Fixed part of a drone's left tail surface. x runs outboard from the aircraft's axis, y aft from the mounting rod.
- Shape: symmetrical section, 12% thick; chord 174 mm at x 52 (nose at y −70), 97 mm at x 436 (nose at y 68); tip closed by x 450.
- Root at x 52: a 10 mm rod reaches in to x 135, with a 3 mm dowel across it at x 72; a 4 mm pin at y −45 reaches x 64; a connector of 16 × 10 × 9 mm sits at y 30.
- A control flap hinges at 70% of the chord from x 78 to 422, ±25°, on a 2 mm wire in 3 mm bushes.
- Its servo, 30 × 10 × 35 mm, lies flat with its shaft 46 mm ahead of the hinge at x 171, under a 66 × 48 mm cover.
- Air load 39 N at 126 km/h; rain and sun.
- 120 a year.

Rod seat, pin seat, connector pocket, servo bay and hinge all have to line up with each other. Sintering the panel in one piece of PA12 settles that without a jig or a mould.

The skin is about 1 mm thick. Over 0.052 m² the 39 N is only 750 Pa, so stiffness matters more than strength. A 1.4 mm web at a third of the chord runs from x 225 to the tip, and two 1 mm ribs at x 270 and 350 keep the skins apart. Nearer the root, the rod's sleeve and its web do the same as far as x 136. The servo's frame stiffens only the lower skin: it stops about 9 mm short of the upper one, which spans some 90 mm each way from there to x 225. No rib closes that span at either end. Reckoned as a flat strip 90 mm wide, clamped only along the nose and the wall ahead of the hinge, with 1,700 MPa for PA12, it gives 0.8 mm at 750 Pa, and its curve makes it stiffer.

The rod's bore is 10.2 mm, for glue, in a 13 mm sleeve that a thin web ties to both skins. A cross hole takes the dowel, which keeps the panel from turning on its rod. Three knuckles, each 8 mm wide, carry the hinge bushes. The wire goes in from the tip. At the program's 358 mm it ends 9 mm down its hole, where pliers can't grip it to take the flap off; cut it 372 mm long, so that 5 mm stands out. A hollow behind the panel leaves the flap's round nose 0.8 mm of air.

The model, in build123d:

```python
"""Left tail panel. y is counted from the aircraft's nose: the mounting rod, the brief's y 0, lies at y 1545."""

from collections import namedtuple
from functools import cache
from build123d import *

X, Y, Z = Vector(1, 0, 0), Vector(0, 1, 0), Vector(0, 0, 1)
CUT = Mode.SUBTRACT
Panel = namedtuple("Panel", "x0 x1 le0 le1 c0 c1 thick camber edge hinge flap servo tilt")
TAIL = Panel(52, 436, 1475, 1613, 174, 97, 0.12, 0, 0.8, 0.7, (78, 422), 171, 0)
SHELL = 1
DOWEL_DEPTH = 8
TAIL_ROD = (10, 10, 135)
TAIL_ROD_Y = 1545
TAIL_PIN_Y = 1500
TAIL_CABLE_Y = 1575
TAIL_PLUG, TAIL_LEAD_D = (16, 10, 9), 7  # blind-mate plug; the bore behind it for its leads
TAIL_DOWEL = 72  # clocks the rod in its panel
COVE_FRONT = -11
SKIN_END = -5
FLAP_GAP = 0.8
KNUCKLE = 8
HINGE_WIRE = 2
HINGE_BUSH = (3, 2.03, 4)  # outside, reamed bore, length
LINK = 46
COVER_Z, COVER, COVER_X, COVER_Y, COVER_INSET = -7.5, 1.5, (-20, 46), (-31, 17), 4


def at(point, axis=Z):
    """A place whose z points along axis."""
    return Location(Plane(point, z_dir=axis))


def within(frames, places):
    return [frame * place for frame in frames for place in places]


def peg(d, z0, z1):
    return Solid.make_cylinder(d / 2, z1 - z0, Plane((0, 0, z0)))


def brick(x0, x1, y0, y1, z0, z1):
    return Solid.make_box(x1 - x0, y1 - y0, z1 - z0, Plane((x0, y0, z0)))


def tablet(x0, x1, y0, y1, z0, z1, r, front_r=None):
    """A block with rounded upright corners."""
    face = Face(Wire.make_polygon([(x0, y0, z0), (x1, y0, z0), (x1, y1, z0), (x0, y1, z0)]))
    for y, radius in ((y0, front_r or r), (y1, r)):
        face = face.fillet_2d(radius, [v for v in face.vertices() if abs(v.Y - y) < 1e-6])
    return Solid.extrude(face, (0, 0, z1 - z0))


def bore(places, d, z0, z1):
    """Holes from z0 to z1 along each place's z. In a room they leave bosses."""
    add([place * peg(d, z0, z1) for place in places], mode=CUT)


def aerofoil(s, chord, thick, camber, edge):
    """Height of the mean line and half thickness at the share s of the chord: NACA four-digit, with a blunt edge."""
    return 4 * camber * s * (1 - s) * chord, 5 * thick * chord * (0.2969 * s ** 0.5 - 0.126 * s - 0.3516 * s ** 2 + 0.2843 * s ** 3 - 0.1036 * s ** 4) + edge * s


def foil_points(x, le, shape, side, inset=0, upto=1):
    def point(u):
        mean, half = aerofoil(u * u, *shape)
        return Vector(x, le + u * u * shape[0], mean + side * half)
    points = [point(0) + Y * inset]
    for k in range(1, 11):
        u = k / 10 * min(upto, 1 - max(inset, 0) / shape[0]) ** 0.5
        way = (point(u) - point(u - 1e-4)).normalized()
        points.append(point(u) + Vector(0, way.Z, -way.Y) * side * inset)
    return points


def spline(points):
    return Edge.make_spline(points, parameters=list(range(len(points))))


def foil(x, le, shape, inset=0, upto=1):
    upper, lower = (foil_points(x, le, shape, side, inset, upto) for side in (1, -1))
    return Wire([spline(upper), Edge.make_line(upper[-1], lower[-1]), spline(lower[::-1])])


def station(panel, x):
    """x, leading edge and shape of a panel's section."""
    t = (x - panel.x0) / (panel.x1 - panel.x0)
    return x, panel.le0 + t * (panel.le1 - panel.le0), (panel.c0 + t * (panel.c1 - panel.c0), panel.thick, panel.camber, panel.edge)


def panel_body(panel, x0, x1, inset=0, upto=1):
    return Solid.make_loft([foil(*station(panel, x), inset, upto) for x in (x0, x1)], ruled=True)


def hinge_point(panel, x):
    """The hinge at x, and the flap's nose radius."""
    _, le, shape = station(panel, x)
    mean, half = aerofoil(panel.hinge, *shape)
    return Vector(x, le + panel.hinge * shape[0], mean), half - 0.1


def hinge_frame(panel, x=None):
    """X along the hinge, from the flap's inner end or from x."""
    a, b = (hinge_point(panel, v)[0] for v in panel.flap)
    return Location(Plane(hinge_point(panel, x)[0] if x else a, x_dir=b - a, z_dir=(b - a).cross(Y)))


def hinge_length(panel):
    return (hinge_point(panel, panel.flap[1])[0] - hinge_point(panel, panel.flap[0])[0]).length


def knuckle_xs(panel):
    return 22, hinge_length(panel) / 2, hinge_length(panel) - 22


def servo_frame(panel):
    """On the servo's shaft, in the plane of its arm; y points at the hinge."""
    return hinge_frame(panel, panel.servo) * Rot(panel.tilt, 0, 0) * Pos(0, -LINK, 0)


ALONG_X = Rot(0, 90, 0)
TAIL_CONNECTOR = Pos(TAIL.x0, TAIL_CABLE_Y, 0) * ALONG_X
TAIL_DOWEL_SEAT = at((TAIL_DOWEL, TAIL_ROD_Y, -DOWEL_DEPTH))
COVER_SEATS = [at((x, y, COVER_Z - COVER), -Z) for x in (COVER_X[0] + COVER_INSET, COVER_X[1] - COVER_INSET) for y in (COVER_Y[0] + COVER_INSET, COVER_Y[1] - COVER_INSET)]


def tail_pocket(grow, z0, z1):
    w, h, _ = TAIL_PLUG
    return TAIL_CONNECTOR * tablet(-h / 2 - grow, h / 2 + grow, -w / 2 - grow, w / 2 + grow, z0, z1, 3 + grow)


def flap_bay(panel, x0, x1, front):
    """All that lies behind a line along the hinge, between two stations."""
    return (hinge_frame(panel) * brick(-100, 700, front, 150, -40, 40)) & brick(x0, x1, -300, 1900, -35, 35)


def cover_outline(grow, z0, z1):
    return tablet(COVER_X[0] - grow, COVER_X[1] + grow, COVER_Y[0] - grow, COVER_Y[1] + grow, z0, z1, 4 + grow)


def flap_clearance(panel, x0, x1):
    rings = [Wire.make_circle(r + FLAP_GAP, Plane(centre, z_dir=X)) for centre, r in (hinge_point(panel, x) for x in (x0, x1))]
    return Solid.make_loft(rings, ruled=True)


def knuckles(panel):
    ear = [brick(-KNUCKLE / 2, KNUCKLE / 2, COVE_FRONT + 1, 0, -2.4, 2.4), ALONG_X * peg(5.6, -KNUCKLE / 2, KNUCKLE / 2)]
    return [hinge_frame(panel) * Pos(x, 0, 0) * solid for x in knuckle_xs(panel) for solid in ear]


def wire_place(panel):
    return hinge_frame(panel) * Pos(knuckle_xs(panel)[0] - KNUCKLE, 0, 0) * ALONG_X


def wire_length(panel):
    """At this length the wire ends 9 mm inside the tip, in a hole that is open there."""
    return round(hinge_length(panel) - knuckle_xs(panel)[0] + KNUCKLE + (20 if panel is TAIL else 30))


def wire_hole(panel):
    bore([wire_place(panel)], HINGE_WIRE + 0.25, -0.5, wire_length(panel) + 20)


def bush_places(panel, in_flap):
    """One in each knuckle and one in the flap beside it, bonded in while threaded on a wire. z points out of the seat."""
    face = -KNUCKLE / 2 - 0.3 * in_flap
    return [hinge_frame(panel) * at((x + face, 0, 0), X if in_flap else -X) for x in knuckle_xs(panel)]


def bush_seats(panel, in_flap):
    bore(bush_places(panel, in_flap), HINGE_BUSH[0] + 0.1, -HINGE_BUSH[2], 0.1)


def servo_pocket():
    with BuildPart() as pocket:
        add(cover_outline(-1.2, COVER_Z - 3, 5.6))
        add([seat * brick(-3.25, 3.25, -3.25, 3.25, -20, 5) for seat in COVER_SEATS], mode=CUT)
    return pocket.part


@cache
def make_left_tail_panel():
    _, le, (chord, thick, _, edge) = station(TAIL, TAIL.x1)
    tip = [foil(TAIL.x1 + x, le + back, (chord - less, thick * slim, 0, edge)) for x, back, less, slim in ((9, 9, 9, 0.82), (14, 26, 30, 0.45))]
    frame, (x0, x1) = servo_frame(TAIL), TAIL.flap
    rod, pin, cable = (Pos(0, y, 0) * ALONG_X for y in (TAIL_ROD_Y, TAIL_PIN_Y, TAIL_CABLE_Y))
    with BuildPart() as room:
        add(panel_body(TAIL, TAIL.x0 + 2.5, TAIL.x1 - 2, SHELL, TAIL.hinge - 0.075))
        add(panel_body(TAIL, TAIL.x0 + 3, x0 - 4, SHELL + 0.2, 0.9))
        add([rod * peg(TAIL_ROD[0] + 3, TAIL.x0, TAIL_ROD[2] + 2), brick(TAIL.x0, TAIL_ROD[2] + 1, TAIL_ROD_Y - 0.6, TAIL_ROD_Y + 0.6, -15, 15), pin * peg(8, TAIL.x0, TAIL.x0 + 14)], mode=CUT)
        add(brick(TAIL.x0, TAIL.x0 + TAIL_PLUG[2] + 1.5, TAIL_CABLE_Y - TAIL_PLUG[0] / 2 - 2, TAIL_CABLE_Y + TAIL_PLUG[0] / 2 + 2, -15, 15), mode=CUT)
        add(frame * cover_outline(2.5, -14, -1.5), mode=CUT)
        bore([TAIL_DOWEL_SEAT], 7, -10, 30)
        web = lambda x, back=0: Vector(x, station(TAIL, x)[1] + station(TAIL, x)[2][0] / 3 + back, 0)
        extrude(Face(Wire.make_polygon([web(225), web(TAIL.x1), web(TAIL.x1, 1.4), web(225, 1.4)])), 15, both=True, mode=CUT)
        for x in (270, 350):
            add(brick(x, x + SHELL, 1400, 1750, -15, 15) - [at(web(x, back), X) * peg(6, -1, 2) for back in (-10, 11)], mode=CUT)
    with BuildPart() as panel:
        add(Solid.make_loft([foil(*station(TAIL, TAIL.x0)), foil(*station(TAIL, TAIL.x1)), *tip], ruled=True))
        add(frame * cover_outline(0, COVER_Z, -5))
        add(room.part, mode=CUT)
        add(flap_bay(TAIL, x0 - 1.8, x1 + 1.8, SKIN_END + 1.8), mode=CUT)
        add(flap_clearance(TAIL, x0 - 1.8, x1 + 1.8), mode=CUT)
        add([k & panel_body(TAIL, TAIL.x0, TAIL.x1, 0.3) for k in knuckles(TAIL)])
        wire_hole(TAIL)
        bush_seats(TAIL, False)
        bore([TAIL_DOWEL_SEAT], 3.1, -10, 2 * DOWEL_DEPTH)
        add([frame * servo_pocket(), frame * cover_outline(0.3, -14, COVER_Z)], mode=CUT)
        bore(within([frame], COVER_SEATS), 1.7, -8, 0)
        add([rod * peg(TAIL_ROD[0] + 0.2, 0, TAIL_ROD[2]), pin * peg(4.1, 0, TAIL.x0 + 12), tail_pocket(0.1, -1, TAIL_PLUG[2]), cable * peg(TAIL_LEAD_D, 0, TAIL.x0 + TAIL_PLUG[2] + 2)], mode=CUT)
    return panel.part


result = make_left_tail_panel()
```
